On the roof of a balancing robot stands an anchor for the safety leash.

- Leash: braided cord, 3.5 mm thick, threaded through and tied. It pulls upward with 65 N when it catches the robot.
- Roof deck: flat, 4 mm thick, with two 3.4 mm holes 34 mm apart, centred on the robot's axis. Their line is turned 30° from the robot's x axis. M3 × 12 screws go down through them into lock nuts, which need 5 mm of screw below the deck.
- A hole for a lamp's plug comes within 10.2 mm of that line.
- Above the cord, a 10 mm wide strap ties the lamp's stalk to the anchor.
- The cord should enter along the robot's x axis.
- Indoors; 50 a year.

The pull runs across the printed layers, so the post is solid PETG and thick where the cord acts.

It is a cone, 18 mm at the root and 7 mm at the tip. The 4.5 mm eye passes through 7 mm above the deck. About 140 mm² of material remains beside it, so 65 N gives under 0.5 MPa between layers. The post goes on to 27 mm in height, which leaves room for the lamp's strap above the cord.

The foot is 46 × 20 × 4 mm with round ends, and its width just clears the lamp's hole. Each screw holds 32.5 N, 8 mm from the cone's edge. That bends the foot with 260 N mm, or 260 / 53 = 5 MPa.

The screw heads are sunk by 1 mm, which leaves 5 mm of an M3 × 12 below the deck for the nut.

The part in CadQuery (millimetres):

```python
"""Leash post."""

import cadquery as cq

M3_CLEAR = 3.4
M3_HEAD_CLEAR = 6
BAY_TURN = 30  # the foot and its two screws, from the robot's x axis
FOOT_L, FOOT_W, FOOT_T, FOOT_SCREWS, FOOT_SINK = 46, 20, 4, 34, 1
CONE_D, TIP_D, LEASH_POST_H = 18, 7, 27
EYE_D = 4.5
EYE_Z = 7

foot = (
    cq.Workplane("XY")
    .slot2D(FOOT_L, FOOT_W, BAY_TURN)
    .extrude(FOOT_T)
    .faces(">Z")
    .workplane(origin=(0, 0, FOOT_T))
    .polarArray(FOOT_SCREWS / 2, BAY_TURN, 360, 2)
    .cboreHole(M3_CLEAR, M3_HEAD_CLEAR, FOOT_SINK)
)
cone = cq.Solid.makeCone(CONE_D / 2, TIP_D / 2, LEASH_POST_H - FOOT_T, pnt=cq.Vector(0, 0, FOOT_T))
eye = cq.Workplane("YZ", origin=(0, 0, EYE_Z)).circle(EYE_D / 2).extrude(CONE_D / 2, both=True)

post = foot.union(cq.Workplane(obj=cone)).faces(">Z").edges().fillet(3).cut(eye)

result = post
```
